Equipment to EIA-310-E, 16 U in 12-24 threads, is screwed to the front and rear of a swinging gate 516 wide and 800 high, and this upright forms either side of it (3,000 a year, 340 N each). Measured from the middle of its outer face, it is welded at both ends to crossbars, 76.2 deep and 38.1 high, that end 3 mm inside that face and whose far sides are at ±400. Two latches sit behind it, each screwed on by four M4 at ±10 across and ±20 along from a centre at ±367; their 8 mm handles pass out through it at ±327 when shut, are pulled 35 mm toward the middle against 16 N, and must stay back when turned up to 40 degrees either way.

The standard sets the front view: a 450.85 opening in a gate 516 wide leaves flanges of 32.6, with 48 threads each, 465.1 apart across the gate. A channel 72 deep gives the same flange at front and rear. It is 3 mm S235, which holds 2.8 pitches of 12-24. A turret punch makes, taps and marks everything from one datum before the two bends, so hole spacing doesn't depend on a set-up. Shallow ticks count the units.

Each handle runs in a slot 9 wide, whose end at 331 stops it when shut. The slot opens into a window 40 wide, room for the turned handle. Beyond 6.5 mm from the middle, the window's outer edge is 1.5 deeper: the spring presses the turned handle into this notch and it stays.

The flanges stop at the crossbars, but the web runs on to ±400, 76.2 wide with rounded corners, and caps the tubes' ends. A narrower neck between them relieves the bends.

The model, in CadQuery:

```python
"""Rail. Right rail; origin in the middle of the web's outer face."""

import math

import cadquery as cq

WIDTH = 516
GATE_H = 800
BAR_W = 76.2
BAR_H = 38.1
BAR_R = 5
RAIL_T, RAIL_W = 3, 72
UNITS, U, U_HOLES = 16, 44.45, (6.35, 22.225, 38.1)  # EIA-310-E
HOLE_SPAN, OPENING = 465.1, 450.85  # EIA-310-E
RACK_THREAD = 5.486
TICK, TICK_X = (8, 2, 0.2), 244  # unit ticks
RAIL_L = GATE_H - 2 * BAR_H
RAIL_FLANGE = (WIDTH - OPENING) / 2
RACK_HOLES = [(n - UNITS / 2) * U + z for n in range(UNITS) for z in U_HOLES]
TICKS = RACK_HOLES[2:-1:3]
PIN_D = 8
HANDLE_Z = 327
STROKE = 35
SLOT_W, WINDOW, WINDOW_R = 9, (40, 11), 2
NOTCH, NOTCH_FROM = 1.5, 6.5  # a parked handle's seat at each end of the window
GUIDE_Z = 367
GUIDE_SCREWS = (20, 40)
M4_CLEAR = 4.5
WINDOW_Z = HANDLE_Z - STROKE + (WINDOW[1] - PIN_D) / 2
SLOT_END = HANDLE_Z + PIN_D / 2


def window():
    """A handle that is turned in here drops into a notch, and stays back."""
    plane = cq.Workplane("YZ", origin=(0, 0, WINDOW_Z))
    tab = (
        plane.center(0, (WINDOW[1] + NOTCH) / 2)
        .rect(2 * NOTCH_FROM, NOTCH)
        .extrude(-RAIL_T)
    )
    return (
        cq.Workplane("YZ", origin=(0, 0, WINDOW_Z + NOTCH / 2))
        .rect(WINDOW[0], WINDOW[1] + NOTCH)
        .extrude(-RAIL_T)
        .edges("|X")
        .fillet(WINDOW_R)
        .cut(tab)
    )


def rail_web():
    """The web between its bends, with caps for the crossbars."""
    cap_h = BAR_H - RAIL_T
    cap = (
        cq.Workplane("YZ", origin=(0, 0, (GATE_H - cap_h) / 2))
        .rect(BAR_W, cap_h)
        .extrude(-RAIL_T)
        .edges("|X and >Z")
        .fillet(BAR_R)
    )
    strip = (
        cq.Workplane("YZ", origin=(0, 0, GATE_H / 4))
        .rect(RAIL_W - 4 * RAIL_T, GATE_H / 2)  # leaves bend reliefs
        .extrude(-RAIL_T)
    )
    slot_l = SLOT_END - WINDOW_Z + SLOT_W / 2
    slot = (
        cq.Workplane("YZ", origin=(0, 0, SLOT_END - slot_l / 2))
        .slot2D(slot_l, SLOT_W, 90)
        .extrude(-RAIL_T)
    )
    screws = (
        cq.Workplane("YZ", origin=(0, 0, GUIDE_Z))
        .rarray(*GUIDE_SCREWS, 2, 2)
        .circle(M4_CLEAR / 2)
        .extrude(-RAIL_T)
    )
    web = strip.union(cap).cut(window()).cut(slot).cut(screws)
    return web.mirror("XY", union=True)


# One flange with its bend: inner radius RAIL_T, outer radius 2 * RAIL_T
side, bend = RAIL_W / 2, RAIL_W / 2 - 2 * RAIL_T
diagonal = math.sqrt(0.5)
flange = (
    cq.Workplane("XY")
    .moveTo(-RAIL_FLANGE, side)
    .lineTo(-2 * RAIL_T, side)
    .threePointArc(
        (-2 * RAIL_T + 2 * RAIL_T * diagonal, bend + 2 * RAIL_T * diagonal),
        (0, bend),
    )
    .lineTo(-RAIL_T, bend)
    .threePointArc(
        (-2 * RAIL_T + RAIL_T * diagonal, bend + RAIL_T * diagonal),
        (-2 * RAIL_T, side - RAIL_T),
    )
    .lineTo(-RAIL_FLANGE, side - RAIL_T)
    .close()
    .extrude(RAIL_L / 2, both=True)
)
rail = rail_web().union(flange).union(flange.mirror("XZ"))

rack_holes = (
    cq.Workplane("XZ")
    .pushPoints([((HOLE_SPAN - WIDTH) / 2, z) for z in RACK_HOLES])
    .circle(RACK_THREAD / 2)
    .extrude(RAIL_W, both=True)
)
rail = rail.cut(rack_holes)

for s in (1, -1):
    ticks = (
        cq.Workplane("XZ", origin=(0, s * RAIL_W / 2, 0))
        .pushPoints([(TICK_X - WIDTH / 2, z) for z in TICKS])
        .rect(*TICK[:2])
        .extrude(TICK[2], both=True)
    )
    rail = rail.cut(ticks)

result = rail
```
